Job: lock a 4 kg plug-in module into its shelf by itself, and let go when the handle is swung. 50,000 a year, dry indoor air.

Datum: the pawl's pivot, a fixed 2.5 mm pin; distances forwards and up.
- It lives in a channel 3 mm wide with a roof 10 mm up that ends 2.5 mm forwards.
- The case floor's outer face is 5.5 mm down, with a slot for the pawl. The shelf's lock slot runs from 22 mm forwards back to 12 mm. The tooth should stand 2 to 4 mm out of the floor, and duck when the shelf's edge pushes it from behind.
- The handle's lifter is a 1.4 mm radius on a 9.3 mm arm about a point 38 forwards, 6.2 down. It touches at 35° above the rearward horizontal and lifts until 75°. The tooth must then be inside the floor.
- A 5 N tension spring pulls from 25 forwards, 16 up; fitted length 20.

Take 100 N on the locked tooth.

A flat lever does all of this, so it is stamped from 2.5 mm S355 steel, tumbled and zinc plated. In the 3 mm channel it has 0.25 mm a side, and its 2.7 mm hole leaves play on the pin.

The tooth stands 2.8 mm out of the floor. Its locking face is an arc of 22.5 mm radius about the pin, so the 100 N points at the pivot and neither lifts the tooth nor jams it. The rear side is a ramp of about 24° that rides over the shelf's edge.

The nose reaches forward over the lifter, with its underside sloped at 26°. At the end of the lifter's travel the pawl has turned nearly 10°, and the tooth is 0.6 mm inside the floor's outer face.

An upright arm holds the spring in a notch 16 mm above the pin: 5 × 16 = 80 N·mm, or about 4 N at the tooth. The arm's front edge rests against the end of the roof and sets the locked position.

The part in FreeCAD (millimetres):

```python
"""Pawl."""

from math import cos, radians, sin
import FreeCAD as App
import Part
from FreeCAD import Vector


def polar(r, angle, about=(0, 0)):
    return about[0] + r * cos(radians(angle)), about[1] + r * sin(radians(angle))


OPEN = 30
PIVOT_Y = 4
PIVOT_Z = 3.8
PIN_D = 2.5
PIN_PLAY = 0.2
HEEL_L = 9.3
HEEL_RISE = 5
HEEL_R = 1.4
PAWL_Y = 42
PAWL_Z = 10
PAWL_T = 2.5
PAWL_R = 4
PAWL_BACK = 4.5
ARM_FRONT = -2.5
TOOTH_R, TOOTH_MID, TOOTH_ARC, TOOTH_LOW, NOSE_SLOPE = 22.5, 15, 5, -8.3, 26  # the tooth's face is an arc about the pin, so a load on it doesn't turn the pawl, and the handle can still lift it
SPRING_Y = 17
SPRING_L = 20
SPRING_UP = 16
TANG = 2
HOOK = SPRING_Y + SPRING_L - PAWL_Y
ON_HEEL = polar(HEEL_R, 90 + NOSE_SLOPE, polar(HEEL_L, OPEN + HEEL_RISE, (PIVOT_Y - PAWL_Y, PIVOT_Z - PAWL_Z)))
NOSE, TOOTH = polar(-6.1, NOSE_SLOPE, ON_HEEL), polar(-TOOTH_R / cos(radians(TOOTH_ARC)), TOOTH_MID)
TOOTH_TIP = polar((TOOTH[1] - TOOTH_LOW) / cos(radians(TOOTH_MID + TOOTH_ARC)), TOOTH_MID + TOOTH_ARC - 90, TOOTH)
PAWL = [(NOSE[0], NOSE[1] + 3, 1.5), (*NOSE, 0.6), (*polar(2.2, NOSE_SLOPE, ON_HEEL), 2), (*polar(3.4, 90 + TOOTH_MID - TOOTH_ARC, TOOTH), 1.3), (*TOOTH, TOOTH_R), (*TOOTH_TIP, 0.6),
        (-19, TOOTH_LOW, 1.5), (-9.5, -PAWL_R, 4), (PAWL_R, -PAWL_R, 3.5), (PAWL_R, SPRING_UP + TANG, 2), (ARM_FRONT, SPRING_UP + TANG, 0.5), (ARM_FRONT, SPRING_UP + 0.5, 0.6),
        (HOOK, SPRING_UP + 0.5, 0.6), (HOOK, SPRING_UP + TANG, 0.5), (HOOK - 3, SPRING_UP + TANG, 1.5), (HOOK - 3, SPRING_UP - TANG, 1.5), (ARM_FRONT, SPRING_UP - TANG, 0.6),
        (ARM_FRONT, PAWL_BACK, 2), (-30, PAWL_BACK, 3)]


corners = [Vector(x, y, 0) for x, y, r in PAWL]
pawl = Part.Face(Part.makePolygon(corners + corners[:1])).extrude(Vector(0, 0, PAWL_T))
for x, y, r in PAWL:
    middle = Vector(x, y, PAWL_T / 2)
    edge = min(pawl.Edges, key=lambda e: e.CenterOfMass.distanceToPoint(middle))
    pawl = pawl.makeFillet(r, [edge])

result = pawl.cut(Part.makeCylinder((PIN_D + PIN_PLAY) / 2, PAWL_T))
Part.show(result)
```
